Between the bearing housing and the stator of a small actuator sits this bracket, which also carries the guide plate below. Datum: its front face and the motor axis.

- Housing: 28 mm square, spigot 23.97 × 3.5 mm. A 2 × 6 mm dowel, 8 mm right and 11.7 above the axis, reaches 2.5 mm into it.
- Stator at 18.5 mm: 28 mm square, corners rounded to 36.97 mm diameter. Four 1 mm studs stand 0.25 mm out at radius 14.2, at 36, 144, 216 and 324 degrees. Its winding, 25.2 mm across, stands 3 mm forward.
- Four M2.5 tie screws on a 23 mm square pass through.
- A 16 mm rotor must pass at assembly.
- Guide plate, 14 mm below the axis: M2.5 screws 5.5 mm either side at 6 and 12.5 mm, reaching 3.8 mm in; key 2 × 0.8 mm, left flank 10 mm left. It tips with 2.9 N m.

Yearly need: 1,500.

The bracket must centre the stator on the housing's bore. Four fingers, 2 mm long and bored to 37 mm, reach over the stator's corners. A 24 mm recess takes the housing's spigot. I mill it from 6061 and cut the stator's register, the bore and the flat for the guide plate together, then set the recess from that bore.

The main bore is 17 mm, so the bracket slides over the 16 mm rotor. It opens to 25.6 mm over the last 4 mm for the winding.

The plate's threads are 4.5 mm deep and lie in the solid ring between the recess and the winding room, the only place with enough metal. The keyway is 2.5 mm wide, and the key is pushed against its left flank, so only that flank must be accurate. Pits of 1.6 mm take the stator's studs, with 0.3 mm of play all round, and keep it from going in a quarter turn wrong. The tie screws set its angle more closely.

The part in build123d (millimetres):

```python
"""Motor bracket, built along z, which points back from its front face; +x is right and +y points down, to the guide plate.

Names that end in _Y or _YS are stations measured back from the motor's mounting face, 14.5 in front of the bracket's.
"""

import math
from build123d import *

PITCH = {2: 0.4, 2.5: 0.45, 3: 0.5}
CLEAR = {2: 2.2, 2.5: 2.7, 3: 3.4}
RUN_OUT = 0.7  # core hole beyond a blind thread
LEAD_IN = 0.3
SEAM = 0.2  # edge break where two housings meet
DOWEL_D = 2
DOWEL_DEEP = 3.5
FRAME = 28
MOUNT_PITCH, MOUNT_M = 23, 2.5
FLANGE_T = 1.5
HOUSING_L = 13
HOUSING_DOWEL, SPIGOT_D, SPIGOT_L = (8, -11.7), 24, 3.5
BRACKET_L, BODY_CORNER = 18.5, 0.3
BRACKET_BORE, END_GAP = 17, 0.2  # the gap lies behind each spigot's end
REGISTER_D, FINGER_L = 37, 2  # four fingers centre each end of the stator by its corners
COIL_ROOM_D, COIL_ROOM_L = 25.6, 4
POLES = 10
STATOR_STUD_R = 14.2
STATOR_STUD_POLES = (1, 4, 6, 9)
STUD_ROOM_D, STUD_ROOM_DEEP = 1.6, 0.5  # in the bracket, for the first sheet's studs, which keep the stator from going in a quarter turn wrong
KEY_X = -10
KEYWAY_W = 2.5
KEYWAY_DEEP = 1
PLATE_M, PLATE_SCREW_X, PLATE_SCREW_YS = 2.5, 5.5, (20.5, 27)
PLATE_TAP = 4.5
HOUSING_Y = FLANGE_T
BRACKET_Y = HOUSING_Y + HOUSING_L
POLE_ANGLE = 360 / POLES
RECESS_DEEP = SPIGOT_L + END_GAP
UP = (Align.CENTER, Align.CENTER, Align.MIN)
DOWN = (Align.CENTER, Align.CENTER, Align.MAX)


def grid(across, along, centre=0):
    """The four corners of a hole pattern."""
    return [(i * across / 2, centre + j * along / 2) for i, j in ((1, 1), (-1, 1), (-1, -1), (1, -1))]


def polar(radius, angle):
    return radius * math.cos(math.radians(angle)), radius * math.sin(math.radians(angle))


MOUNT_HOLES = grid(MOUNT_PITCH, MOUNT_PITCH)
PLATE_HOLES = [(side * PLATE_SCREW_X, y) for y in PLATE_SCREW_YS for side in (-1, 1)]
STATOR_STUDS = [polar(STATOR_STUD_R, k * POLE_ANGLE) for k in STATOR_STUD_POLES]


def boss(d, z0, z1, mode=Mode.ADD):
    """A round step from z0 to z1 in the piece being built."""
    with Locations((0, 0, z0)):
        Cylinder(d / 2, z1 - z0, align=UP, mode=mode)


def bore(d, z0, z1):
    boss(d, z0, z1, Mode.SUBTRACT)


def tapped(m, depth):
    """A blind thread and its core hole, down from the current locations."""
    Cylinder(m / 2, depth, align=DOWN, mode=Mode.SUBTRACT)
    Cylinder((m - PITCH[m]) / 2, depth + RUN_OUT, align=DOWN, mode=Mode.SUBTRACT)


def dowel_hole(d=DOWEL_D, depth=DOWEL_DEEP):
    """Blind, so that the dowel is shut in between its two holes."""
    Cylinder(d / 2, depth + RUN_OUT, align=DOWN, mode=Mode.SUBTRACT)


def lead_in(d, z, size=LEAD_IN, way=1):
    """Chamfers the mouth of a bore that opens at z, upward or downward."""
    with Locations(Location((0, 0, z - way * size), (90 - 90 * way, 0, 0))):
        Cone(d / 2, d / 2 + size, size, align=UP, mode=Mode.SUBTRACT)


def rims(piece, *places):
    """The circular edges of a piece that have the given (diameter, z)."""
    circles = piece.edges().filter_by(GeomType.CIRCLE)
    return [e for e in circles if any(abs(e.radius - d / 2) < 1e-4 and abs(e.arc_center.Z - z) < 1e-4 for d, z in places)]


def outer_edges(piece, z):
    """The outline of the widest face that lies at z."""
    level = [f for f in piece.faces().filter_by(Plane.XY) if abs(f.center().Z - z) < 1e-4]
    return max(level, key=lambda f: f.bounding_box().diagonal).outer_wire().edges()


def underside(x, z):
    """A place on the flat of the bracket that bears on the guide plate."""
    return Location((x, FRAME / 2, z), (-90, 0, 0))


def frame_outline(corner):
    """The motor's square with its corners cut."""
    a, b = FRAME / 2, FRAME / 2 - corner
    return [(a, -b), (a, b), (b, a), (-b, a), (-a, b), (-a, -b), (-b, -a), (b, -a)]


with BuildPart() as bracket:
    with BuildSketch():
        Polygon(*frame_outline(BODY_CORNER), align=None)
    extrude(amount=BRACKET_L + FINGER_L)
    chamfer(outer_edges(bracket, 0), SEAM)
    bore(SPIGOT_D, 0, RECESS_DEEP)
    chamfer(rims(bracket, (SPIGOT_D, 0)), LEAD_IN)
    bore(REGISTER_D, BRACKET_L, BRACKET_L + FINGER_L)
    lead_in(REGISTER_D, BRACKET_L + FINGER_L)
    with Locations(*[(x, y, BRACKET_L) for x, y in STATOR_STUDS]):
        Cylinder(STUD_ROOM_D / 2, STUD_ROOM_DEEP, align=DOWN, mode=Mode.SUBTRACT)
    bore(COIL_ROOM_D, BRACKET_L - COIL_ROOM_L, BRACKET_L)
    bore(BRACKET_BORE, 0, BRACKET_L)
    with Locations(*MOUNT_HOLES):
        Hole(CLEAR[MOUNT_M] / 2)
    with Locations(Location((*HOUSING_DOWEL, 0), (180, 0, 0))):
        dowel_hole()
    with Locations(*[underside(x, y - BRACKET_Y) for x, y in PLATE_HOLES]):
        tapped(PLATE_M, PLATE_TAP)
    with Locations((KEY_X, FRAME / 2 - KEYWAY_DEEP, 0)):
        Box(KEYWAY_W, KEYWAY_DEEP, BRACKET_L, align=Align.MIN, mode=Mode.SUBTRACT)

result = bracket.part
```
